The cam joins an air motor's rotor to the rocking hammer of an impact wrench. It also centres the rear end of the output shaft. Datum: the cam's front face on the tool axis, z rearward; y toward the hammer.

- Hammer tang: 12 mm round, centred at y = 24, up to z = 17, swinging about 2 mm each way. Its root and a cross bridge fill the space in front, to z = 7.8 and inward to about y = 16.
- Output shaft tail: 26.9 mm across, reaching z = 12.8, with a 2 mm root radius.
- Rotor: 33-tooth spline, module 0.7, 24.5 mm outside, from z = 14 to 26.
- Cage round the cam: 61 mm bore to z = 17.2, then a 34 mm bore.
- Thrust washer between cage and motor plate, round the cam: 34.6 mm bore, from z = 29 to 31.
- Motor plate at z = 31.
- Shock from the tang up to 26 kN; side load on the tail roughly 60 kN, away from the hammer.
- Runs in grease. 3,000 needed yearly.

Tang, spline and bearing surfaces all take shock and rubbing, which calls for a hard skin over a tough core: 16MnCr5, forged, turned, broached, carburised and ground.

The 17 mm thick rim runs in the cage's 61 mm bore and passes the shaft's side load to it. A 34 mm hub behind turns in the smaller bore. The tail sits in a 27 mm bore, 13.5 mm deep, with a mouth that clears its root radius; the spline follows.

The notch is 12.3 mm wide, and its floor is an almost full round of 6 mm radius, since 26 kN on its flank would start a crack at a sharp corner. It widens outward for the swinging hammer. The front is stepped back 8 mm beyond y = 10 to clear the bridge. That opens part of the tail bore, but on the hammer's side; the blow presses the tail to the other side, where the bore is whole.

CAD program (FreeCAD, mm):

```python
"""Cam."""

from math import acos, cos, degrees, pi, radians, sin, tan

import FreeCAD as App
import Part
from FreeCAD import Vector

X_DOG = 55.2
X_CAM = 93
X_WASHER = 122
END_PLAY = 0.2
TAIL_R = 13.5
TAIL_L = 13
TAIL_FILLET = 2
PIVOT_AT = 34
TANG_R, TANG_AT, TANG_FILLET = 6, 10, 4  # the cam rocks the hammer off a stalled output shaft at a friction of up to 0.25
BRIDGE_GAP = 1.5
BRIDGE_T = 2.5
CAM_R, CAM_T, CAM_HUB_R, NOTCH_AT, NOTCH_FILLET, WASHER_T = 30.5, 17, 17, 17.6, TANG_R, 2
ARCH_L = X_CAM - END_PLAY + BRIDGE_GAP - X_DOG
WING_L = ARCH_L + BRIDGE_T
STEP_AT, STEP_L, STEP_FILLET = 10, X_DOG + WING_L + TANG_FILLET + END_PLAY - X_CAM, 1.5  # the step clears the hammer's bridge
CAM_L = X_WASHER + WASHER_T - END_PLAY - X_CAM
CAM_OUT = [(CAM_R - 0.04, 0), (CAM_R - 0.04, CAM_T - 1), (CAM_R - 1, CAM_T), (CAM_HUB_R - 0.04, CAM_T, 1), (CAM_HUB_R - 0.04, CAM_L - 1), (CAM_HUB_R - 1, CAM_L)]  # its rim passes the tail's load to the cage
DRIVE_TEETH = 33
DRIVE_MODULE = 0.7
DRIVE_R = DRIVE_MODULE * (DRIVE_TEETH / 2 + 1)
CAM_BORE_R = DRIVE_R - 1.6 * DRIVE_MODULE
CAM_IN = [(TAIL_R + TAIL_FILLET, 0), (TAIL_R, TAIL_FILLET), (TAIL_R, TAIL_L + 0.5, 0.5), (CAM_BORE_R, TAIL_L + 0.5), (CAM_BORE_R, CAM_L - 2), (CAM_BORE_R + 2, CAM_L)]
NOTCH_SIDE = [(CAM_R / 2, CAM_R + 5), (TANG_R + 0.15, PIVOT_AT - TANG_AT + 1.2), (TANG_R + 0.15, NOTCH_AT, NOTCH_FILLET)]
NOTCH = [*NOTCH_SIDE, *[(-x, *rest) for x, *rest in NOTCH_SIDE[::-1]]]

X, Y, Z = Vector(1, 0, 0), Vector(0, 1, 0), Vector(0, 0, 1)


def polar(r, angle):
    return r * cos(radians(angle)), r * sin(radians(angle))


def outline(points, across=X, up=Y):
    """A closed face through (x, y) or (x, y, corner radius), the first corner sharp."""
    corners = [across * p[0] + up * p[1] for p in points]
    count = len(points)
    edges, last = [], corners[0]
    for i in range(1, count + 1):
        corner = corners[i % count]
        if len(points[i % count]) > 2:
            r = points[i % count][2]
            back = (corners[i - 1] - corner).normalize()
            ahead = (corners[(i + 1) % count] - corner).normalize()
            half = back.getAngle(ahead) / 2
            start = corner + back * (r / tan(half))
            middle = corner + (back + ahead).normalize() * (r / sin(half) - r)
            end = corner + ahead * (r / tan(half))
            edges.append(Part.LineSegment(last, start).toShape())
            edges.append(Part.Arc(start, middle, end).toShape())
            last = end
        else:
            edges.append(Part.LineSegment(last, corner).toShape())
            last = corner
    return Part.Face(Part.Wire(edges))


def turned(outer, inner):
    """A body about Z between two profiles of (radius, z), both rising."""
    return outline([*outer, *inner[::-1]], X, Z).revolve(Vector(0, 0, 0), Z, 360)


def half_gap(r, teeth, module):
    """Half the angle of the gap between involute teeth of 20 degrees, at radius r."""
    involute = lambda angle: tan(angle) - angle
    return degrees(pi / 2 / teeth - involute(radians(20)) + involute(acos(min(module * teeth / 2 * cos(radians(20)) / r, 1))))


def drive_hole():
    """Corners of the cam's broached spline, 0.05 clear of the rotor's teeth."""
    radii, corners = [DRIVE_R - depth * DRIVE_MODULE for depth in (1.7, 1.2, 0.6, -0.2)], []
    for k in range(DRIVE_TEETH):
        flank = [(r, half_gap(r, DRIVE_TEETH, DRIVE_MODULE) - degrees(0.05 / r)) for r in radii]
        corners += [polar(r, k * 360 / DRIVE_TEETH - a) for r, a in flank[::-1]] + [polar(r, k * 360 / DRIVE_TEETH + a) for r, a in flank]
    return corners


step = (
    outline([(STEP_AT, -1), (CAM_R + 1, -1), (CAM_R + 1, STEP_L), (STEP_AT, STEP_L, STEP_FILLET)], Y, Z)
    .translated(X * -CAM_R)
    .extrude(X * (2 * CAM_R))
)
notch = outline(NOTCH).translated(Z * -CAM_L).extrude(Z * (2 * CAM_L))
drive = outline(drive_hole()).translated(Z * -CAM_L).extrude(Z * (2 * CAM_L))

result = turned(CAM_OUT, CAM_IN).cut(step).cut(notch).cut(drive).removeSplitter()
Part.show(result)
```
